Please design the pin on which a small plastic battery door turns. The body's lug is 8 mm wide. Measured from its middle, the door's two barrels run from 4.2 to 10.2 mm on each side. Lug and barrels are 2.8 mm across outside, and their bores will be made to suit your pin. The barrel at one end can have a well 0.7 mm deep.

The pin goes in from that side on the assembly line, after the door is in place, and must not work its way out over years of opening by hand. Nothing may stand out of the barrels, because the battery slides past close by.

When the aircraft falls 1 m, the battery pushes the door with 18 N, and half of that reaches the pin. It may get damp from grass. We need 100,000 a year.

Half of 18 N, shared by the two gaps beside the lug, is 4.5 N on each. On a 1 mm pin that is 4.5 / 0.785 = 6 MPa in shear, so 1 mm is ample, and it leaves 0.9 mm of plastic round it in the lug.

The pin is cold headed from drawn stainless 304 wire, which stands damp grass and needs no plating. The shank is 19 mm long, and the whole pin, at 19.4 mm, stays inside the 20.4 mm across the barrels. A head of 1.6 x 0.4 mm lies in the well. Pressed right down to the well's floor, it would push the barrel through its 0.2 mm gap and pinch it against the lug. So the punch stops on the barrel's end, and a nose on it, 1.6 mm across and 0.2 mm long, leaves the head 0.1 mm clear of the floor.

A knurl over the middle grips in the lug, so the pin stands still and the door turns on its smooth ends. A shank smooth all along would be only 0.01 mm thicker than the lug's bore, and could work its way out. The knurl is 1.1 mm across, 0.11 mm more than the bore, and 6 mm long, from 6.6 to 12.6 mm below the head, so 1 mm of the lug lies beyond each of its ends. Its twelve ridges are rolled up out of the wire, and leave 0.85 mm of plastic round them. The bores to suit are 0.99 mm in the lug, 1.2 mm in the barrels, which lets the knurl through, and 1.8 mm for the well. The far end tapers to 0.6 mm over its last 0.3 mm, to find the holes.

CAD program (CadQuery, mm):

```python
"""Hinge pin. Its knurled middle grips in the body's lug; the door turns on its smooth ends.
The pin is drawn upright, head down, with z = 0 at the head's inner face; the lug's middle is at z = 9.6."""

import cadquery as cq

HINGE_PIN = (1, 19)
PIN_HEAD = (1.6, 0.4)
KNURL = (1.1, 6, 6.6)           # across the ridges, length, height of its lower end
HINGE_PIN_PROFILE = [(0, -PIN_HEAD[1]), (PIN_HEAD[0] / 2, -PIN_HEAD[1]), (PIN_HEAD[0] / 2, 0), (HINGE_PIN[0] / 2, 0), (HINGE_PIN[0] / 2, HINGE_PIN[1] - 0.3), (0.3, HINGE_PIN[1]), (0, HINGE_PIN[1])]


hinge_pin = cq.Workplane("XZ").polyline(HINGE_PIN_PROFILE).close().revolve(360, (0, 0, 0), (0, 1, 0))

across, length, start = KNURL
knurl_plane = cq.Workplane("XY", origin=(0, 0, start))

# here the knurl takes the place of the plain shank
hinge_pin = hinge_pin.cut(knurl_plane.circle(across / 2).extrude(length))

# the corners of three squares are its twelve ridges
square = knurl_plane.rect(across / 2 ** 0.5, across / 2 ** 0.5).extrude(length)
knurl = square
for angle in (120, 240):
    knurl = knurl.union(square.rotate((0, 0, 0), (0, 0, 1), angle))

result = hinge_pin.union(knurl)
```
